This panel closes the bottom of a welded machine cabinet; 60 are needed a year. Measured from the cabinet's centreline (x) and front face (y), it lies on level frame tubes 40 mm wide, centred on y = 21.5 and 630 and on x = ±428.5, and 40 mm square posts rise past it at (±428.5, 110) and (±428.5, 630). The lining of a tank bay stands on it along x = -305 and 265 and along y = 390. An electrical plate of about 12 kg takes M5 screws at (-288, 421) and (248, 421), earth wires take M5 screws at (330, 470), (330, 495), (330, 520) and (±330, 585), and a drain hose in a grommet for a 12 mm hole goes down at (-385, 490).

The floor has to join the base frame, let four posts through and offer seven firm M5 threads. I make it a flat 2 mm DC01 sheet, laser cut, welded in and powder coated with the frame.

It measures 857 × 628.5. At the sides and rear it ends on the middle of the tubes, so 20 mm of tube stays bare for the weld. The post notches leave 1 mm all round, which lets the sheet drop in over welded posts.

Two millimetres would hold only two and a half M5 threads. The seven screw places are therefore 6.4 mm holes for self-clinching nuts, pressed in from below so that the top stays flat for the plate's foot and the earth terminals. Powder would insulate those terminals, so before coating all seven threads are plugged, and a 12 mm circle round each of the five earth holes is masked on top to leave bare steel. The drain gets a plain 12 mm hole for its grommet. There are no folds, because the tubes support all four edges.

CAD program (FreeCAD, mm):

```python
"""Cabinet floor."""

import FreeCAD as App
import Part
from FreeCAD import Vector

CLINCH = {3: (4.2, 6.3, 1.5), 4: (5.4, 7.9, 2), 5: (6.4, 8.7, 2)}  # self-clinching nuts: hole, body and its height
SKIN_T = 1.5
BOX_T = 2
CABINET_W, CABINET_Z = 900, 50
DEPTH = 650
TUBE = 40
FEET_Y = (110, 580)
POST_X, RAIL_Y = CABINET_W / 2 - SKIN_T - TUBE / 2, (SKIN_T + TUBE / 2, DEPTH - TUBE / 2)
FLOOR_Z = CABINET_Z + TUBE + BOX_T
EARTH_POINTS = [(330, 520), (330, 470), (330, 495), (-330, 585), (330, 585)]
DRAIN_HOLE = (-385, 490)
PLATE_Y = 404
PLATE_FLANGE = 28
PLATE_FOOT_X = (-288, 248)
GROMMETS = {"Grommet 12": (12, 8), "Grommet 20": (20, 15), "Grommet 30": (30, 24), "Grommet 50": (50, 42)}  # hole and bore


def both(value, middle=0):
    return middle - value, middle + value


def block(xs, ys, zs):
    return Part.makeBox(xs[1] - xs[0], ys[1] - ys[0], zs[1] - zs[0], Vector(xs[0], ys[0], zs[0]))


def drilled(points, d):
    """Holes through the floor at points."""
    return [Part.makeCylinder(d / 2, BOX_T, Vector(x, y, FLOOR_Z - BOX_T)) for x, y in points]


PLATE_FOOT_SCREWS = [(x, PLATE_Y + PLATE_FLANGE - 11) for x in PLATE_FOOT_X]
FLOOR_NUTS = PLATE_FOOT_SCREWS + EARTH_POINTS

floor = block(both(POST_X), (SKIN_T, RAIL_Y[1]), (FLOOR_Z - BOX_T, FLOOR_Z))
cuts = []
for x in both(POST_X):
    for y in (FEET_Y[0], RAIL_Y[1]):
        cuts.append(block(both(TUBE / 2 + 1, x), both(TUBE / 2 + 1, y), (0, FLOOR_Z)))
cuts += drilled(FLOOR_NUTS, CLINCH[5][0])
cuts += drilled([DRAIN_HOLE], GROMMETS["Grommet 12"][0])

result = floor.cut(cuts).removeSplitter()
Part.show(result)
```
